- Seals the removable connector panel on the cable box of an industrial robot's base.
- Box face: upright, 330 × 150 mm with 12 mm corners, around a central opening of 286 × 106 mm with 10 mm corners.
- The panel has the same outline and is held 4 mm off the box by six metal spacers, 10 mm in diameter, which sit loose on its M6 screws.
- Spacer centres, from the middle of the face: x = −153, 0 and 153 mm, each at y = −64 and 64 mm.
- Keeps out metal dust and oil mist. No pressure.
- The box face is a raw casting under paint, not milled.
- The panel comes off for service and goes back on.
- 200 a year.

An unmilled face needs a soft seal that follows its waves. Closed-cell nitrile foam does that and soaks up no oil. It must be nitrile: EPDM foam has closed cells too, but its rubber swells in oil. It starts 6 mm thick and the spacers stop it at 4, so it is always squeezed by a third, however hard the screws are pulled, and it is not crushed flat between one service and the next.

The ring covers the whole face, 22 mm wide. Its six holes are 10 mm, the size of the spacers. The spacers are loose until the screws are in, so they cannot hold the ring on the upright face: the foam is bought with a self-adhesive back and stuck to the box. The spacers then lie in its holes, 2 mm below its surface, while the panel is offered up. At least 6 mm of foam remains all round each hole.

It is cut from sheet by water jet, which needs no cutting die for 200 pieces a year. A laser would need none either, but most nitrile foam is blended with PVC, which gives off hydrogen chloride when it burns.

CAD program (build123d, mm):

```python
"""Panel gasket."""

import math
from build123d import *

Z = Vector(0, 0, 1)
ADD = Mode.ADD
CUT = Mode.SUBTRACT


def lift(place, z):
    return place * Pos(0, 0, z)


BOX_W = 330
BOX_H = 150
BOX_SCREWS = [Pos(x, y) for x in (-153, 0, 153) for y in (-64, 64)]
GASKET_T = 6


def outline(points):
    """A closed sketch through (x, y) or (x, y, corner radius)."""
    corners, edges = [], []
    for before, here, after in zip([points[-1], *points], points, [*points[1:], points[0]]):
        p = Vector(*here[:2])
        if len(here) == 2:
            corners.append([p])
            continue
        u, v = (Vector(*before[:2]) - p).normalized(), (Vector(*after[:2]) - p).normalized()
        half = math.acos(u.dot(v)) / 2
        leg = here[2] / math.tan(half)
        corners.append([p + u * leg, p + (u + v).normalized() * here[2] * (1 / math.sin(half) - 1), p + v * leg])
    for corner, following in zip(corners, [*corners[1:], corners[0]]):
        if len(corner) == 3:
            edges.append(Edge.make_three_point_arc(*corner))
        if (corner[-1] - following[0]).length > 1e-6:
            edges.append(Edge.make_line(corner[-1], following[0]))
    return Face(Wire(edges))


def oblong(w, h, r=0, x=0, y=0):
    return outline([(x + i * w / 2, y + j * h / 2, r)[:3 if r else 2] for i, j in ((1, 1), (-1, 1), (-1, -1), (1, -1))])


def disc(d, x=0, y=0):
    return Pos(x, y) * Face(Wire.make_circle(d / 2))


def pad(sketch, z0, z1, at=Pos(), mode=ADD, edge=0):
    """Extrudes a sketch from z0 to z1 of a place; edge rounds both ends."""
    if not edge:
        return extrude(lift(at, z0) * sketch, z1 - z0, dir=Plane(at).z_dir, mode=mode)
    with BuildPart() as rounded:
        extrude(sketch, z1 - z0, dir=Z)
        ends = rounded.edges().group_by(Axis.Z)
        fillet(ends[0] + ends[-1], edge)
    return add(lift(at, z0) * rounded.part, mode=mode)


def turned(profile, at=Pos(), mode=ADD, arc=360):
    """Revolves a profile (radius, z) about the z axis of a place."""
    return revolve(at * (Plane.XZ * outline(profile)), Axis(at.position, Plane(at).z_dir), arc, mode=mode)


def drill(*sets):
    """Cuts sets of holes, with their threads, spot faces, countersinks and drill points."""
    for h in sets:
        mouth = (h.tap or h.d) / 2
        profile = [(0, -h.depth - h.d / 2 * math.tan(math.radians(31))), (h.d / 2, -h.depth)]
        profile += [(h.d / 2, -h.tap_depth), (mouth, -h.tap_depth)] if h.tap else []
        profile += [(mouth, mouth - h.sink / 2), (h.sink / 2, 0)] if h.sink else [(mouth, 0)]
        profile += [(h.spot[0] / 2, 0), (h.spot[0] / 2, h.spot[1]), (0, h.spot[1])] if h.spot else [(0, 0)]
        tool = turned(profile, mode=Mode.PRIVATE)
        add([place * tool for place in h.places], mode=CUT)


sketch = oblong(BOX_W, BOX_H, 12)
t = GASKET_T
holes = [(BOX_SCREWS, 10)]
windows = [oblong(BOX_W - 44, BOX_H - 44, 10)]
drilled = ()

with BuildPart() as sheet:
    pad(sketch, 0, t)
    for opening in [place * disc(d) for places, d in holes for place in places] + list(windows):
        pad(opening, 0, t, mode=CUT)
    drill(*drilled)

result = sheet.part
```
